- The fixed friction face of a spring-applied holding brake inside a motor.
- Datum: the end faces of three spacers, 10 mm in diameter with 5.5 mm bores, on a 132 mm circle at 60°, 180° and 300°. M5 screws pass through them into the brake's body.
- A lining ring, 88 to 120 mm in diameter, presses on the datum side with 1,385 N and up to 29 N m.
- A 71 mm toothed hub turns in the middle.
- Potted windings begin 7.9 mm from the datum on the other side. Leads pass outside a radius of 75.7 mm.
- Yearly need: 12,000. The friction face must be flat, as the release gap is only 0.25 mm.

This is a flat ring, so I blank it from 5 mm mild-steel strip and grind both faces, which leaves 4.8 mm. Grinding gives the flatness that a 0.25 mm gap needs; a blanked face alone would not.

The bore is 86 mm. It supports the lining right to its 88 mm inner edge and clears the turning hub by 7.5 mm all round. The outside is 148 mm, which covers the spacers and stays 1.7 mm inside the leads.

Only 3.1 mm is left between plate and windings, and an M5 cap head is 5 mm high. The three holes are therefore countersunk at 90° to 11.4 mm, which takes the heads in completely and still leaves 1.85 mm of straight hole beneath. At 66 mm radius the 29 N m comes to about 146 N at each screw, and the springs add about 460 N of pull.

CAD program (build123d, mm):

```python
"""Brake plate.

z = 0 is the countersunk face, toward the windings; the friction face, which lies on the spacers (the datum), is at z = 4.8.
"""

from math import cos, radians, sin
from build123d import *

CLEAR = {3: 3.4, 4: 4.5, 5: 5.5, 6: 6.6, 8: 9}
BRAKE_D = 148
BRAKE_PCD = 132
PLATE_T = 4.8
PLATE_BORE = 86
SPACER_ANGLE = 60


def polar(radius, angle):
    return radius * cos(radians(angle)), radius * sin(radians(angle))


def circle_of(diameter, count, first=0):
    return [polar(diameter / 2, first + k * 360 / count) for k in range(count)]


def up_from(z):
    """Workplane for holes that enter a face that looks toward -z; it mirrors y."""
    return Plane((0, 0, z), x_dir=(1, 0, 0), z_dir=(0, 0, -1))


def flipped(points):
    return [(x, -y) for x, y in points]


SPACERS = circle_of(BRAKE_PCD, 3, SPACER_ANGLE)


def make_ring(bore, outside, length):
    with BuildPart() as part:
        with BuildSketch():
            Circle(outside / 2)
            Circle(bore / 2, mode=Mode.SUBTRACT)
        extrude(amount=length)
    return part.part


PLATE_SINK = 11.4

with BuildPart() as part:
    add(make_ring(PLATE_BORE, BRAKE_D, PLATE_T))
    with Locations(up_from(0)):
        with Locations(*flipped(SPACERS)):
            CounterSinkHole(CLEAR[5] / 2, PLATE_SINK / 2, counter_sink_angle=90)

result = part.part
```
